- Turns a crank's rotation into a step.
- Datum: the crank pin, 2 mm steel, which circles at 6 mm radius about a fixed axis, at up to 90 rpm.
- A fixed 2 mm shoulder pin stands 33.5 above that axis and keeps the part in line.
- The part has 3.9 mm of room along the crank pin and 3.6 mm along the shoulder pin, side play included.
- Below it is a foot plate, 3 thick, whose underside is 50 below the datum. Its slot, 3 x 11.2, is centred 2 mm to the rear.
- Between 23.5 and 43.5 above the crank axis, panels stand 11.35 before and behind that axis.
- Load: about 1 N in walking. A leaning hand gives 50 N from the floor, up to 20 mm ahead of the datum.
- Dry, indoors; 40,000 a year.

Slow turning and about 1 N allow plain wood on steel, so the leg is one laser-cut plate of 3 mm plywood and its 2.3 mm hole is the crank bearing. Under a hand that hole sees 50 / (2 x 3) = 8 MPa.

The distance from crank pin to shoulder pin runs from 27.5 to 39.5 mm. A slot 17 x 2.3 mm, centred at 33.5, lets the pin slide those 12 mm with 1.5 mm to spare at each end.

The shank is 12 wide. With 50 N acting 20 mm ahead, the section through the crank hole carries 1000 N mm over 71 mm³, or 14 MPa. Leaning 10 degrees, it still clears the panels by about 3 mm.

At the bottom it widens to 21 mm, so that the foot is backed over more of its length. A tab 11.4 wide, with two slits, grips the foot's slot.

CAD program (build123d, mm):

```python
"""Leg, drawn lying flat: the crank pin's axis is z, x points to the rear and y up."""

from build123d import *

PLY = 3  # slots are cut to the thickness of the batch
WIDE_TAB = 11.4
LEAD_IN, LEAD_IN_L = 0.25, 0.7  # a tab's tip tapers by 20 degrees, so that it doesn't lock on the slot's edge
PRONG, SLIT = 2.6, 0.25  # two slits make a tab's flanks springy
SLIT_DEPTH, SLIT_HOOK = 2.5, 2.1
RUNNING_HOLE = 2.3
SHOULDER = 33.5  # shoulder pins above the crank axis
CORNER_R = 2.5
LEG_W = 12
LEG_TOP = 48
SOLE = 50
GUIDE_L = 17  # slot for the shoulder pin
BOOT_L, BOOT_H, BOOT_R, BOOT_BACK = 21, 12, 2, 2


def tab(width):
    """A tab that points to +y from the middle of its root."""
    flank, tip, taper = width / 2, width / 2 - LEAD_IN, PLY - LEAD_IN_L
    with BuildSketch() as shape:
        Polygon((-flank, 0), (flank, 0), (flank, taper), (tip, PLY), (-tip, PLY), (-flank, taper), align=None)
    return shape.sketch


def slits(width, hook=SLIT_HOOK):
    """The two slits of such a tab, which run on into the plate and turn outward."""
    inner, low = width / 2 - PRONG - SLIT / 2, -(SLIT_DEPTH + SLIT / 2)
    with BuildSketch() as shape:
        with Locations((inner, low)):
            Rectangle(SLIT, PLY - low, align=Align.MIN)
            Rectangle(hook + SLIT / 2, SLIT, align=Align.MIN)
        mirror(about=Plane.YZ)
    return shape.sketch


def edge(x, y, way):
    """Where a tab stands, and the way it points: 0 up, 90 left, 180 down, -90 right."""
    return Location((x, y), way)


ankle = PLY - SOLE
with BuildPart() as leg:
    with BuildSketch() as outline:
        with Locations((BOOT_BACK, ankle)):
            Rectangle(BOOT_L, BOOT_H, align=(Align.CENTER, Align.MIN))
        fillet(outline.vertices().group_by(Axis.Y)[-1], BOOT_R)
        with Locations((0, ankle)):
            Rectangle(LEG_W, LEG_TOP - ankle, align=(Align.CENTER, Align.MIN))
        fillet(outline.vertices().group_by(Axis.Y)[-1], CORNER_R)
        with Locations(edge(BOOT_BACK, ankle, 180)):
            add(tab(WIDE_TAB))
            add(slits(WIDE_TAB), mode=Mode.SUBTRACT)
        Circle(RUNNING_HOLE / 2, mode=Mode.SUBTRACT)
        with Locations((0, SHOULDER)):
            SlotOverall(GUIDE_L, RUNNING_HOLE, rotation=90, mode=Mode.SUBTRACT)
    extrude(amount=PLY)

result = leg.part
```
